Background: the top hatch of an unmanned aircraft's nose is a formed plastic shell only 0.6 mm thick. Its lower edge needs stiffening and must press a foam seal onto the deck.

Datum: nose tip, centre line, deck top.
- Inside half width of the shell near the deck: 43 mm at 40 aft, 72 at 90, 98 at 160, 117 at 250, 127 at 350, 129 at 450.
- The seal is 4 mm wide, follows the shell's edge and is 2 mm thick when squeezed. Closing takes about 30 N.
- The hatch's rear closing band stands on the part and ends 456 mm aft. There both slide home against a second seal, 2 mm thick when squeezed, on a lip that begins 458 mm aft.
- A hook with a 12 x 6 mm tongue holds the nose down, its tongue centred 67 mm aft.
- Batteries 104 mm either side of centre start 355 mm aft, and a receiver of 50 mm diameter stands at 118 mm. Both rise past the part.
- 60 a year.

A shell this thin would wave between its fixings and leave the seal loose. A flat ring bonded inside its edge cures that, and 2.5 mm birch plywood is stiff enough for 30 N spread round the whole rim. It is cut on the laser and varnished.

The ring is a horseshoe about 11 mm wide. That covers the 4 mm seal with room for glue, and still clears the batteries by more than 10 mm a side. It is open at the rear and ends 456 mm aft, level with the closing band that stands on it.

At the nose the two arms merge into a solid area as far as 82 mm aft, short of the receiver. This takes the hook's pull through a slot of 12.2 x 6.2 mm, which leaves 0.1 mm of glue round the tongue. Ahead of the slot is a trapezoid opening 32 mm long.

The model, in CadQuery:

```python
"""Hatch frame."""

import math
import cadquery as cq

GLUE = 0.1  # bond line
SLIP = 0.15  # play a side where printed and laser-cut pieces slide together
PLY = 2.5  # deck and hatch frame
POD_ROWS = [
    (0, 0, 250, 250, 250, 2.2, 2.2),
    (12, 19, 232, 267, 250, 2.2, 2.2),
    (40, 44, 209, 285, 250, 2.2, 2.3),
    (90, 73, 185, 309, 250, 2.3, 2.5),
    (160, 99, 166, 334, 250, 2.4, 2.6),
    (250, 118, 152, 356, 250, 2.6, 2.7),
    (350, 128, 146, 369, 250, 2.9, 2.8),
    (450, 130, 144, 374, 250, 3.3, 2.8),
    (550, 130, 144, 374, 250, 3.4, 2.8),
    (650, 129, 144, 373, 250, 3.4, 2.8),
    (740, 126, 147, 371, 250, 3.4, 2.8),
    (830, 117, 171, 365, 250, 3.2, 2.7),
    (900, 102, 199, 360, 261, 2.9, 2.6),
    (980, 78, 233, 353, 284, 2.6, 2.5),
    (1068, 50, 268, 346, 304, 2.5, 2.5),
]
SEAM_Z = 250  # belly and hatch meet here; the deck's top is level with it
HATCH_Y = 470
COWL_Y = 830
HATCH_WALL = 0.6
DRAFT = 3  # of the shells at their seam
LIP = 12
GASKET_SET = 2
HATCH_RIM = 11
HOOK_Y = 70
HOOK_W = 24
sin, cos, tan = (lambda a, f=f: f(math.radians(a)) for f in (math.sin, math.cos, math.tan))
SIDES = (1, -1)


def table_row(rows, y):
    """A table's row at any station, on curves that never overshoot its rows."""
    knots = [math.sqrt(row[0]) for row in rows]
    rates = [[(v - u) / (q - p) for u, v in zip(a[1:], b[1:])] for a, b, p, q in zip(rows, rows[1:], knots, knots[1:])]
    slopes = [rates[0], *([2 * p * q / (p + q) if p * q > 0 else 0 for p, q in zip(a, b)] for a, b in zip(rates, rates[1:])), rates[-1]]
    k = min(max(sum(knot <= math.sqrt(y) for knot in knots), 1), len(knots) - 1) - 1
    h = knots[k + 1] - knots[k]
    t = (math.sqrt(y) - knots[k]) / h
    return [(1 + 2 * t) * (1 - t) ** 2 * a + t * (1 - t) ** 2 * h * p + t * t * (3 - 2 * t) * b + t * t * (t - 1) * h * q for a, b, p, q in zip(rows[k][1:], rows[k + 1][1:], slopes[k], slopes[k + 1])]


def table_inside(rows, y, wall):
    """A row that begins with half width, bottom and top, one wall further in."""
    row, ahead = table_row(rows, y), table_row(rows, y + 0.01)
    return [row[k] + way * wall * math.hypot(1, (ahead[k] - row[k]) / 0.01) for k, way in enumerate((-1, 1, -1))] + row[3:]


def pod_inside(y, wall):
    return table_inside(POD_ROWS, y, wall)


def pod_section(y, wall):
    """The inside of the upper half at y, which runs on past the seam."""
    half, _, top, _, n, _ = pod_inside(y, wall)
    high = top - SEAM_Z
    lean, turns = tan(DRAFT) * abs(high), [k * 180 / 400 for k in range(401)]
    rise = [abs(sin(t)) ** (2 / n) if 0 < t < 180 else 0 for t in turns]
    fine = [cq.Vector((half - lean * r) * math.copysign(abs(cos(t)) ** (2 / n), cos(t)), y, SEAM_Z + high * r) for t, r in zip(turns, rise)]
    run = [0]
    for a, b in zip(fine, fine[1:]):
        run.append(run[-1] + (b - a).Length)
    through = [fine[0]]
    for k in range(1, 12):
        s = run[-1] * k / 12
        i = sum(r <= s for r in run) - 1
        through.append(fine[i] + (fine[i + 1] - fine[i]) * ((s - run[i]) / (run[i + 1] - run[i])))
    through.append(fine[-1])
    ways = [cq.Vector(-lean, 0, way * high).normalized() * (run[-1] / 12) for way in SIDES]
    through = [fine[0] - ways[0], *through, fine[-1] + ways[1]]
    last = len(through) - 1
    arc = cq.Edge.makeSpline(through, tangents=ways, parameters=[float(k) for k in range(last + 1)], scale=False)
    return cq.Wire.assembleEdges([arc.trim(0, last / 2), arc.trim(last / 2, last), cq.Edge.makeLine(through[-1], through[0])])


def pod_front(wall):
    """The upper half from the nose to just past the cowl's seam."""
    start = wall + 0.5
    return cq.Solid.makeLoft([pod_section(start + (COWL_Y - start) * (k / 24) ** 1.7, wall) for k in range(26)])


def pod_plan(z, wall):
    level = cq.Face.makePlane(2000, 2000, (0, 0, z), (0, 0, 1))
    return pod_front(wall).intersect(level).clean().Faces()[0]


HATCH_END = HATCH_Y - LIP - GASKET_SET  # of its frame, against the lip's seal


def hatch_rim(width, nose):
    """The horseshoe of the hatch's frame; it is solid as far aft as nose."""
    plan = pod_plan(SEAM_Z + GASKET_SET + PLY, HATCH_WALL + SLIP)
    stations = [nose + (HATCH_Y - nose) * (k / 8) ** 1.5 for k in range(9)]
    right, left = ([(side * pod_inside(y, HATCH_WALL + 0.5 + width)[0], y) for y in stations] for side in SIDES)
    opening = (
        cq.Workplane("XY", origin=(0, 0, SEAM_Z))
        .spline(right)
        .lineTo(*left[-1])
        .spline(left[::-1])
        .close()
        .extrude(10)
    )
    return (
        cq.Workplane(obj=cq.Solid.extrudeLinear(plan, cq.Vector(0, 0, -PLY)))
        .intersect(cq.Workplane("XY").box(300, HATCH_END, 300, centered=(True, False, False)))
        .cut(opening)
    )


hook_slot = (
    cq.Workplane("XY", origin=(0, 0, SEAM_Z))
    .center(0, HOOK_Y - 3)
    .rect(HOOK_W / 2 + 2 * GLUE, 6 + 2 * GLUE)
    .extrude(10)
)
narrow = 35 - 32 / tan(56)
window = (
    cq.Workplane("XY", origin=(0, 0, SEAM_Z))
    .center(0, HOOK_Y / 2 + 6)
    .polyline([(-narrow, -16), (narrow, -16), (35, 16), (-35, 16)])
    .close()
    .extrude(10)
)

frame = hatch_rim(HATCH_RIM, HOOK_Y + 12).cut(hook_slot).cut(window)

result = frame
```
